A robot waiter holds its tray between two rounded hands, which are only covers over the arm tubes' ends. Each tube is level, 30 mm outside and 25 inside. The datum is on its axis, 20 mm behind its open end.

A vertical M6 screw crosses the tube 18 mm behind the datum. It comes from below through a 12 mm spacer and stands 2 mm out of the tube's top. Spacer and screw are fitted after the cover. The tray's support lies 43 mm below the axis; the tray's rim passes 35 mm to the inner side, just below axis height.

No load except knocks, as the hands stick out at table height and guests touch them. Nothing may rattle or turn. The same cover should fit left and right. Quantity: 200 a year.

The tray's rim allows a radius just under 35 mm, so the hand is an egg of 33 mm radius, 102 mm long, narrowing to a wrist behind and a blunt tip in front. I print it in nylon powder with a 2 mm wall, then sand and paint it. The hollow with a sleeve inside would need a split mould and a joint; powder printing makes it in one piece, and loose powder leaves through the bore.

The inner sleeve has a bore of 30.6 mm and slides over the tube until a ring with a 25 mm opening meets the tube's end. That sets its position without measuring. A bed of sealant takes up the play, so nothing rattles.

A 12.5 mm hole below lets the spacer through shell and sleeve, so the spacer itself holds the cover on and stops it turning. The same hole goes on through the sleeve's top and leaves room for the screw's end. A 5 mm hole in the shell lies above it. Being symmetrical, the cover fits either arm.

The part in build123d (millimetres):

```python
"""Hand cover. The origin is the datum on the tube's axis; z runs toward the tube's open end, and y is up."""

import math
from build123d import *

ROD_D, ROD_WALL = 30, 2.5
ROD_END = 20
COVER_T = 2
COVER_BORE = 30.6
HAND_R, HAND_BAND, HAND_WRIST, HAND_MOUTH, HAND_TIP, HAND_TIP_R = 33, 5, 36, 18, 66, 15
HAND_SCREW, HAND_HOLE = -18, 5  # the small hole on top lies over the screw, which comes from below
SPACER_D = 12
UP = (Align.CENTER, Align.CENTER, Align.MIN)
DOWN = (Align.CENTER, Align.CENTER, Align.MAX)


def revolved(points):
    """A turned body from its half section (r, z)."""
    with BuildPart() as body:
        with BuildSketch(Plane.XZ):
            Polygon(*points, align=None)
        revolve(axis=Axis.Z)
    return body.part


def sleeve(outside, bore, length, z=0):
    return revolved([(bore / 2, z), (outside / 2, z), (outside / 2, z + length), (bore / 2, z + length)])


def flank(r, less, reach):
    """Radius of the arc that leaves a band of radius r smoothly, and has come down to less after reach."""
    return (reach**2 + (r - less) ** 2) / (2 * (r - less))


def on_flank(r, radius, reach):
    return r - radius + math.sqrt(radius**2 - reach**2)


HAND_FLANK = flank(HAND_R, HAND_TIP_R, HAND_TIP - HAND_TIP_R - HAND_BAND) + HAND_TIP_R


def hand_egg(inset, wrist):
    """The egg from z = -wrist to its tip."""
    r, tip, centre = HAND_R - inset, HAND_TIP_R - inset, HAND_TIP - HAND_TIP_R
    mouth = on_flank(r, flank(HAND_R, HAND_MOUTH, HAND_WRIST - HAND_BAND) - inset, wrist - HAND_BAND)
    blend = Vector(0, centre) + Vector(HAND_FLANK - HAND_R, centre - HAND_BAND).normalized() * tip
    with BuildPart() as egg:
        with BuildSketch(Plane.XZ):
            with BuildLine():
                TangentArc((r, -HAND_BAND), (mouth, -wrist), tangent=(0, -1))
                Line((r, -HAND_BAND), (r, HAND_BAND))
                RadiusArc((r, HAND_BAND), blend, inset - HAND_FLANK)
                RadiusArc(blend, (0, centre + tip), -tip)
                Polyline((0, centre + tip), (0, -wrist), (mouth, -wrist))
            make_face()
        revolve(axis=Axis.Z)
    return egg.part


outer, inner = hand_egg(0, HAND_WRIST), hand_egg(COVER_T, HAND_WRIST - 10)
with BuildPart() as cover:
    add(outer)
    add(inner, mode=Mode.SUBTRACT)
    add(sleeve(COVER_BORE + 2 * COVER_T, ROD_D - 2 * ROD_WALL, ROD_END + HAND_WRIST, COVER_T - HAND_WRIST))  # round the tube, with a stop for its end
    with Locations((0, 0, ROD_END)):
        Cylinder(COVER_BORE / 2, ROD_END + HAND_WRIST, align=DOWN, mode=Mode.SUBTRACT)
    with Locations((0, COVER_BORE / 2 + 2 * COVER_T, HAND_SCREW)):
        Cylinder(SPACER_D / 2 + 0.25, 2 * HAND_R, rotation=(90, 0, 0), align=UP, mode=Mode.SUBTRACT)  # the spacer under the tube keeps it on
    with Locations((0, 0, HAND_SCREW)):
        Cylinder(HAND_HOLE / 2, HAND_R, rotation=(-90, 0, 0), align=UP, mode=Mode.SUBTRACT)

result = cover.part
```
